This shelf carries the disinfectant tank, closes the mist chamber below and aligns two cover halves, whose rims are 345.2 mm square inside, 18 mm deep together.

Datum: centre, x aft. Pillars with M5 studs: (±128, ±132). The tank's 110 mm chimney is central, sealed by a foam ring 128/148 × 8 that must end 5.8 thick with the tank seated. Tank outlet, 25.4 mm lip, 2 deep, over a 15.8 mm pilot: (−40, −132). Level sensor, 19 mm: (30, −125). Float valve, M8 stud, nut sunk: (−88, 0).

M4 screws from below:
- chamber (−105, −15 and 75, ±98), (−130, ±40), (100, ±72)
- duct (123, −105), (123, 74)
- baffle (70, ±45)
- tee (−40, −112), (−40, −152)

Load 170 N, permanently. Chlorine and peroxide mist below; none may pass the screws. A hand must reach through the middle. 200 a year.

Permanent contact with chlorine and peroxide mist points to polypropylene. At 200 a year it is routed from plate, with no tool to pay for.

The screws set the thickness. The M4 threads are 10.5 mm deep and, with the drill's run-out and point, the holes reach 13.6 mm. A 15 mm plate keeps 1.4 mm closed above them, so no mist passes.

Strength follows easily. With 170 N spread over the 256 mm between pillar rows, bending is 5.4 N m, under 1 MPa across the section beside the bore.

The outline is 344.4 mm square, 0.4 mm clear of the rims on each side, so both cover halves line up on it. The middle bore is 110 mm, matching the chimney and wide enough for a hand. Around it a 149 mm seat, 5.8 mm deep, lets the foam ring squeeze flush while the tank sits on solid plate. A 28 × 3 mm recess clears the outlet's lip, and a 22 × 6 mm one sinks the valve's nut.

The model, in CadQuery:

```python
"""Tank shelf. Carries the tank, lids the chamber and holds tub and hood in line."""

import cadquery as cq

SIDES = (-1, 1)
PITCH = {3: 0.5, 4: 0.7, 5: 0.8, 6: 1.0, 8: 1.25}
CLEAR = {3: 3.4, 4: 4.5, 5: 5.5, 6: 6.6}


def grid(xs, ys):
    return [(x, y) for x in xs for y in ys]


def about(centre, half):
    return (centre - half, centre + half)


MIST_EDGE = 8
PILLARS = grid(about(0, 128), about(0, 132))
DIVIDER_T = 15
DIVIDER_W = 344.4
DIVIDER_BORE = 110
DIVIDER_THREAD = 10.5
RING_SEAT = 149
RING_SUNK = 5.8
VALVE_AT = (-88, 0)
SENSOR_AT = (30, -125)
BUSH_WAY = 22
BASIN_X = -15
BASIN_L = 210
BASIN_W = 176
BASIN_SCREWS = grid((BASIN_X - 90, BASIN_X, BASIN_X + 90), about(0, BASIN_W / 2 + 10)) + [(x, s * y) for x, y in zip(about(BASIN_X, BASIN_L / 2 + 10), (40, 72)) for s in SIDES]
FAN_Y = -55
DUCT_X = (110, 136)
DUCT_W = 84
HEADER_Y = 66
EAR_L = 16
DUCT_EARS = grid((sum(DUCT_X) / 2,), (FAN_Y - (DUCT_W + EAR_L) / 2, HEADER_Y + EAR_L / 2))
BAFFLE_X = 56
BAFFLE_SCREWS = grid((BAFFLE_X + 14,), about(0, 45))
VALVE_THREAD = 8
VALVE_SUNK = 6
FEED_AT = (-40, -132)
STRAINER_WAY = 28
STRAINER_SUNK = 3
TEE_PILOT = 16
TEE_HOLES = grid((0,), about(0, 20))


def tapped(d, points, depth):
    """Cutters for blind tapped holes, up from z = 0, that end in the drill's point."""
    pitch = PITCH[d]
    drill = d - pitch
    end = depth + 3 * pitch
    cutter = (
        cq.Workplane("XZ")
        .polyline([(0, 0), (d / 2, 0), (d / 2, depth), (drill / 2, depth), (drill / 2, end), (0, end + 0.3 * drill)])
        .close()
        .revolve(360, (0, 0), (0, 1))
        .val()
    )
    return cq.Workplane("XY").pushPoints(points).eachpoint(lambda loc: cutter.moved(loc))


TEE_SCREWS = [(FEED_AT[0] + x, FEED_AT[1] + y) for x, y in TEE_HOLES]
DIVIDER_TAPS = BASIN_SCREWS + DUCT_EARS + BAFFLE_SCREWS + TEE_SCREWS

shelf = (
    cq.Workplane("XY", origin=(0, 0, DIVIDER_T))
    .rect(DIVIDER_W, DIVIDER_W)
    .extrude(-DIVIDER_T)
    .edges("|Z")
    .fillet(MIST_EDGE - 2)
    .pushPoints([(0, 0)])
    .cboreHole(DIVIDER_BORE, RING_SEAT, RING_SUNK)
    .pushPoints([SENSOR_AT])
    .hole(BUSH_WAY)
    .pushPoints([FEED_AT])
    .cboreHole(TEE_PILOT, STRAINER_WAY, STRAINER_SUNK)
    .pushPoints([VALVE_AT])
    .cboreHole(VALVE_THREAD + 0.2, BUSH_WAY, VALVE_SUNK)
    .pushPoints(PILLARS)
    .hole(CLEAR[5])
    .cut(tapped(4, DIVIDER_TAPS, DIVIDER_THREAD))  # blind, so that no mist passes the screws
)

result = shelf
```
